- Shell that closes the end of a self-driving cart and takes its bumps. Each cart has one at the top and one at the bottom of both ends: 1200 a year.
- Datum: middle of the upper back edge; x across, z up, depth measured forward from the frame.
- Frame: flat, with six M5 threads that end at depth 75, at (±182, -27), (±122, -74) and (±144, -74).
- Side covers of the cart end at x = ±309, and the cap continues them.
- Two lights, each a lens of 98 x 28 with a board behind it. Middles at x = ±253, z = -34, depth 56, turned 35 degrees outward. Two 6 mm bosses, 82 apart, pass from lens to board.
- Upper caps only: two wide-angle cameras at (±62, -56), barrels 28 in diameter, tips at depth 86. A sheet cover slopes down over the top by 7 degrees.
- Depth at most 100.

Upper and lower caps differ only in the cameras. I give all four the camera recess and close it with a panel where it isn't used, so one mould makes the lot. PC-ABS takes knocks, and the wall is nominally 3 mm; the slanted ends of the chin underneath thin to about 1.9 mm.

The shell is 618 wide and 91 deep. Its corners are cut back at 35 degrees to carry the lights. The recess is 22 deep with flaring walls: the barrels stand 17 mm out of its floor for a wide view, yet 5 mm behind the front, where a wall won't touch them.

The screws sit 13 mm deep, the upper two in round wells and the lower four in pairs in two scoops, and clamp the wall straight against the frame's threads.

The mould opens along the cart. The outer faces have at least 2 degrees of draft (1.8 in the two round wells), and the light windows and boss slots, though in slanted faces, are cut along that same direction, so no slides are needed. Pockets are rounded by 1.2 to 1.5 mm at floor and root.

The model, in CadQuery:

```python
"""End cap."""

import math
import cadquery as cq

SIDE_X = 309
CAP_D, CAP_H, CAP_WALL, CAP_R = 91, 88, 3, 6
CAP_SLOPE, CAP_DRAFT = 7, 2
CAP_BLEND, CAP_ROOT = 1.5, 1.2  # round each pocket's floor, and round its root inside the cap
CAP_ANGLE, CAP_CHEEK = 35, 17  # the corner faces, and the straight side behind them
CAP_FRONT_X = SIDE_X - (CAP_D - CAP_CHEEK) / math.tan(math.radians(CAP_ANGLE))
CHIN_H, CHIN_X, CHIN_D, CHIN_SIDE = 114, 268, 66, 30
BAY = ((-102, -24), (-84, -80), (84, -80), (102, -24))  # the camera recess
BAY_D, BAY_R, BAY_DRAFT = 22, 8, 6
SCOOP = ((116, -60), (100, -110), (170, -110), (150, -60))  # beside the camera recess
ARCH = ((222, -68), (208, -110), (300, -110), (274, -68))  # under each light
SCOOP_D, SCOOP_R = 13, 6
WELLS, WELL = ((-182, -27), (182, -27)), 15
SCOOP_SCREWS = tuple((side * x, -74) for side in (-1, 1) for x in (122, 144))  # a pair in each scoop
CAP_SCREWS = WELLS + SCOOP_SCREWS
CAMERA_X, CAMERA_Z, CAMERA_HOLE = 62, -56, 30
LIGHT_Z, LIGHT_SHIFT = -34, 4
WINDOW_L, WINDOW_W = 68, 18
LENS_BOSS = 6
LENS_BOSS_X = 41
LIGHT_BOARD_HOLES = ((-LENS_BOSS_X, 0), (LENS_BOSS_X, 0))
CLEAR = {3: 3.4, 4: 4.5, 5: 5.5, 6: 6.6, 8: 9}
SIDES = (-1, 1)


def tan(degrees):
    return math.tan(math.radians(degrees))


def rounded_outline(points, r, y, grow=0):
    """A polygon with round corners, grown evenly all round, standing at y."""
    outline = cq.Wire.makePolygon([cq.Vector(x, y, z) for x, z in points], close=True)
    outline = outline.fillet2D(r, outline.Vertices())
    return outline.offset2D(grow)[0] if grow else outline


def chin_outline(x, low, y, inset):
    return rounded_outline(((-x, 20 - CAP_H), (CHIN_SIDE - x, -low), (x - CHIN_SIDE, -low), (x, 20 - CAP_H)), CAP_R, y, -inset)


def half_space(plane, depth=2000):
    """A block on one side of a plane, large enough to trim the cap."""
    return cq.Workplane(plane).rect(2000, 2000).extrude(depth)


def cap_pocket(points, r, depth, draft, inset, floor=None):
    """A drafted pocket from the cap's front, grown by inset; floor is a slanted plane that ends it sooner."""
    outlines = [rounded_outline(points, r, y - CAP_D, inset - y * tan(draft)) for y in (-2, depth + inset)]
    pocket = cq.Workplane(obj=cq.Solid.makeLoft(outlines, True))
    if floor is not None:
        pocket = pocket.cut(half_space(floor, -2000))
    return pocket.faces(">Y").edges().fillet(CAP_BLEND + inset)


def cap_well(x, z, inset):
    """A screw's well in the cap's front, grown by inset."""
    well = cq.Solid.makeCone(
        WELL / 2 + inset, WELL / 2 + inset - 0.4, SCOOP_D + inset, cq.Vector(x, -CAP_D, z), cq.Vector(0, 1, 0)
    )
    return cq.Workplane(obj=well).faces(">Y").edges().fillet(CAP_BLEND + inset)


def light_plane(side, out=0):
    """On a corner face at the middle of its light, z outward and y up."""
    middle = cq.Vector(side * (SIDE_X + CAP_FRONT_X) / 2, -(CAP_CHEEK + CAP_D) / 2, LIGHT_Z)
    turn = math.radians(CAP_ANGLE)
    along = cq.Vector(math.cos(turn), side * math.sin(turn), 0)
    normal = cq.Vector(side * math.sin(turn), -math.cos(turn), 0)
    return cq.Plane(middle - along * (side * LIGHT_SHIFT) + normal * out, along, normal)


def cut_rounded(body, pocket, r):
    """Cut a pocket and round the edges where it meets the body's surface."""
    old_edges = cq.Compound.makeCompound(body.edges().vals() + pocket.edges().vals())

    def is_new(edge):
        return old_edges.distance(cq.Vertex.makeVertex(*edge.positionAt(0.5).toTuple())) > 0.005

    return body.cut(pocket).edges().filter(is_new).fillet(r)


def cap_body(inset):
    """The cap's outside, or a surface that lies inset inside it."""
    chin = cq.Solid.makeLoft(
        [chin_outline(CHIN_X - y * 1.2, low, -y, inset) for y, low in ((0, CHIN_H), (CHIN_D, CAP_H - 2))], True
    )
    pockets = [cap_pocket(BAY, BAY_R, BAY_D, BAY_DRAFT, inset)] + [cap_well(x, z, inset) for x, z in WELLS]
    for side in SIDES:
        pockets.append(cap_pocket([(side * x, z) for x, z in SCOOP][::side], SCOOP_R, SCOOP_D, CAP_DRAFT, inset))
        pockets.append(cap_pocket([(side * x, z) for x, z in ARCH][::side], SCOOP_R, CAP_D - CAP_WALL - 1, CAP_DRAFT, inset, light_plane(side, -SCOOP_D * 0.8 - inset)))
    body = (
        cq.Workplane("YZ", origin=(-SIDE_X, 0, 0))
        .polyline([
            (0, -inset),
            (inset - CAP_D, -inset - (CAP_D - inset) * tan(CAP_SLOPE)),
            (inset - CAP_D, inset - CAP_H),
            (0, inset - CAP_H - CAP_D * tan(CAP_DRAFT)),
        ])
        .close()
        .extrude(2 * SIDE_X)
    )
    for side in SIDES:
        cheek = cq.Plane((side * (SIDE_X - inset), 0, 0), (0, 0, 1), (side, -tan(CAP_DRAFT), 0))
        body = body.cut(half_space(cheek)).cut(half_space(light_plane(side, -inset)))
    body = body.edges().filter(lambda e: e.Center().y < -1).fillet(CAP_R - inset)
    for pocket in pockets:
        if inset == CAP_WALL:
            body = cut_rounded(body, pocket, CAP_ROOT)
        else:
            body = body.cut(pocket)
    return body.union(cq.Workplane(obj=chin))


skew = CAP_WALL * tan(CAP_ANGLE)
cap = cap_body(0).cut(cap_body(CAP_WALL))
cap = cap.cut(
    cq.Workplane("XZ", origin=(0, SCOOP_D - CAP_D, 0))
    .pushPoints(CAP_SCREWS)
    .circle(CLEAR[5] / 2)
    .extrude(-CAP_WALL)
)
cap = cap.cut(
    cq.Workplane("XZ", origin=(0, BAY_D - CAP_D, 0))
    .pushPoints([(side * CAMERA_X, CAMERA_Z) for side in SIDES])
    .circle(CAMERA_HOLE / 2)
    .extrude(-CAP_WALL)
)
pull = cq.Vector(0, math.hypot(CAP_WALL, skew), 0)
for side in SIDES:
    # the window runs along the mould's pull; the slots beyond its ends locate the lens
    window = cq.Workplane(light_plane(side)).rect(WINDOW_L - 6, WINDOW_W - 6).offset2D(3)
    slots = (
        cq.Workplane(light_plane(side))
        .pushPoints([(x - side * skew / 2, y) for x, y in LIGHT_BOARD_HOLES])
        .slot2D(skew + LENS_BOSS + 0.4, LENS_BOSS + 0.4)
    )
    for outline in window.vals() + slots.vals():
        cap = cap.cut(cq.Workplane(obj=cq.Solid.extrudeLinear(outline, [], pull)))

result = cap
```
